This housing covers the rail, belt and lift motor at the back of a laboratory robot. Four hundred are needed a year. Datum: the robot's front left corner on the bench; x right, y back, z up, in mm.

- Meets the front housing along its ledge (z 62) and, at the sides, at y 247.
- A plate carrier's tongue, z 72 to 80, sweeps x 85 to 343 through the front face.
- Lift motor 42.3 square at (149, 306); its shaft ends at z 108.
- A sheet-metal tower skin, 96 x 68, starts at z 121.5 over x 101 to 197, y 191 to 259, and is located here. Its 45.6 wide front channel continues down to the tongue's slot. At the back, a tongue of the skin itself, 85 wide, hangs down to z 112 at y 257.5 to 259. The lift's column, x 111 to 187, y 245.5 to 257.5, passes up inside the skin.
- M4 screws from below on posts: tops at z 68 at (72, 270), (344, 270), (236, 254); at z 98 at (113, 329), (185, 329).
- A hand leans on the front edge with 100 N. A steel bracket, top at z 84.5, supports x 243 to 323 from y 196.5 back. The cover mustn't touch the tongue.

Beam, motor box and tower foot are one ABS moulding, so no seam lies between them where liquid lands. One gap remains behind the tower: the skin's tongue passes the edge of the motor box's roof at 0.5 mm, over a width of 85 mm, and goes on up both sides of the tongue, 0.8 to 0.4 mm wide, from z 114 to 121. Liquid can run in there toward the lift motor. A bead of silicone must close it, along the roof and up both sides, once the skin is on. The roof is at z 88 with a 3.5 mm wall, so its underside rests on the bracket at 84.5. The motor needs more height: a box about as wide as the tower's foot rises to 114 and clears the shaft by 2.5 mm.

The slot runs from x 82 to 351 at its foot and up to z 81.5, which leaves the tongue at least 2 mm at the left, 7 mm at the right and 1.5 mm above. Its ends and the side seams lean 3°, so the two mould halves shut on each other there and no slides are needed. The outer walls have 0.6° draft. Two lips, 3 mm high, place the tower skin.

The weak place is the front edge beside the bracket. I estimate a sag of 1.2 mm under 100 N, close to the gap, so it has to be tested.

The model, in CadQuery:

```python
"""Beam cover."""

import math
import cadquery as cq

PLATE = 3.04
SHEET = 1.52
TOWER_X = 149
FOOT_H = 5
FLOOR = FOOT_H + PLATE
WALL, DRAFT, SEAM = 3.5, 0.6, 0.5
SHUT_OFF = 3  # lean of the side seams and of the slot's ends, along which the halves of the moulds shut on each other
WIDTH, BASE_BACK, BEAM_BACK, DEPTH = 360, 247, 282, 342
PLATFORM_Z = 62
COVER_Z = 88
BOX_Z = 114
NECK_Z = 121
LEDGE_Y = 186.5
COVER_R = 4
INNER_R = 1
COVE_R = WALL / 2  # in the corner between two walls, whose other side is rounded by one wall more
SLOT_LEFT, SLOT_RIGHT, SLOT_TOP = 82, 351, 81.5
TOWER_W, TOWER_D, TOWER_Y, CHANNEL_W = 96, 68, 191, 45.6
TOWER_BACK = TOWER_Y + TOWER_D
CHANNEL_LIP, CHANNEL_REBATE = 1, 3  # behind the channel's edges in the tower's foot
NECK_LEAN = (NECK_Z - FOOT_H) * math.tan(math.radians(DRAFT))
BOSS_D, INSERT_D, INSERT_L = 10, 5, 6
POSTS = {60: [(72, 270), (344, 270), (236, 254)], 90: [(TOWER_X - 36, 329), (TOWER_X + 36, 329)]}  # by length
SCREW_Y = 216
SHELL_TONGUE = 85


def oblong(x0, x1, y0, y1, r=0):
    sketch = cq.Sketch().push([((x0 + x1) / 2, (y0 + y1) / 2)]).rect(abs(x1 - x0), abs(y1 - y0)).reset()
    return sketch.vertices().fillet(r).reset() if r else sketch


def discs(d, points):
    return cq.Sketch().push(points).circle(d / 2).reset()


def rise(sketch, z0, z1, taper=0):
    """Extrudes a sketch in x and y from z0 to z1; with a taper it narrows toward z1."""
    return cq.Workplane("XY", origin=(0, 0, z0)).placeSketch(sketch).extrude(z1 - z0, taper=taper)


def bosses(room, points, roof, end):
    """Takes bosses for heat-set inserts out of a housing's room."""
    return (
        room.cut(rise(discs(BOSS_D, points), roof, end, DRAFT))
        .union(rise(discs(INSERT_D, points), end, end + INSERT_L))
        .union(rise(discs(INSERT_D, points), end + INSERT_L, roof, DRAFT))
    )


def cover_blocks(inset, ahead=0):
    """The motor box, the tower's foot and the beam as one body; the beam may reach further ahead."""
    left, right, front = TOWER_X - TOWER_W / 2 - NECK_LEAN + inset, TOWER_X + TOWER_W / 2 + NECK_LEAN - inset, TOWER_Y - NECK_LEAN + inset
    r = max(COVER_R - inset, 2)
    blocks = rise(oblong(left, right, front, TOWER_BACK + NECK_LEAN - inset, r + 0.2), FOOT_H, NECK_Z + 6 * bool(inset), DRAFT)
    for plan, top in (
        (oblong(left, right, SCREW_Y, DEPTH - inset, r), BOX_Z),
        (oblong(inset, WIDTH - inset, front - ahead, BEAM_BACK - inset, r), COVER_Z),
    ):
        block = rise(plan, FOOT_H, top - inset, DRAFT)
        blocks = blocks.union(block.faces(">Z").edges().fillet(INNER_R if inset else 1.2))
    if ahead:
        # the inner corners around the tower's foot and down the beam's back
        corners = cq.selectors.BoxSelector((left, front, FOOT_H + 1), (right, BEAM_BACK, COVER_Z - inset + 0.1))
        blocks = blocks.edges(corners).fillet(COVE_R + inset)
    return blocks


def cover_coves(inset):
    """Where the tower's foot and the motor box meet the beam. They run out toward its front edge."""
    top, r, front = COVER_Z - inset, COVE_R + inset, TOWER_Y + inset + INNER_R
    reach = (
        cq.Workplane("YZ", origin=(TOWER_X - TOWER_W, 0, 0))
        .polyline([(front, FOOT_H), (BEAM_BACK + r, FOOT_H), (BEAM_BACK + r, top + r), (front + r, top + r), (front, top)])
        .close()
        .extrude(2 * TOWER_W)
    )
    return cover_blocks(inset, 3 * r).intersect(reach)


def cover_windows():
    """Where the cover is open over the base, the sled's slot, and the way for the shell's tongue."""
    return (
        rise(oblong(-10, WIDTH + 10, LEDGE_Y - 10, BASE_BACK + SEAM), FOOT_H, PLATFORM_Z + SEAM, SHUT_OFF)
        .union(rise(oblong(SLOT_LEFT, SLOT_RIGHT, LEDGE_Y - 5, SCREW_Y), PLATFORM_Z + SEAM, SLOT_TOP, SHUT_OFF))
        .union(rise(oblong(TOWER_X - SHELL_TONGUE / 2 - 1, TOWER_X + SHELL_TONGUE / 2 + 1, SCREW_Y, TOWER_BACK + 0.8), BOX_Z - WALL - 1, NECK_Z, SHUT_OFF))
    )


def channel_rebate():
    """Its leaning floor parts the mould in the channel, so that the channel's edges stand upright"""
    half = CHANNEL_W / 2 + CHANNEL_REBATE
    return rise(oblong(TOWER_X - half, TOWER_X + half, TOWER_Y + CHANNEL_LIP, SCREW_Y), SLOT_TOP, NECK_Z + 1, SHUT_OFF)


def cover_skin():
    channel = rise(oblong(TOWER_X - CHANNEL_W / 2 - 0.4, TOWER_X + CHANNEL_W / 2 + 0.4, LEDGE_Y, TOWER_Y + 2 * WALL), NECK_Z, SLOT_TOP, DRAFT)
    skin = cover_blocks(0).union(cover_coves(0)).cut(channel.cut(channel_rebate()))
    for s in (-1, 1):  # lips that place the shell
        skin = skin.union(rise(oblong(TOWER_X + s * (TOWER_W / 2 - SHEET - 0.3), TOWER_X + s * (TOWER_W / 2 - 5), TOWER_Y + 8, TOWER_BACK - 8), NECK_Z, NECK_Z + 3, 3))
    return skin


def cover_room():
    room = cover_blocks(WALL).union(cover_coves(WALL)).union(cover_windows()).union(channel_rebate())
    room = bosses(room, POSTS[60], COVER_Z - WALL, FLOOR + 60)
    return bosses(room, POSTS[90], BOX_Z - WALL, FLOOR + 90)


result = cover_skin().cut(cover_room())
```
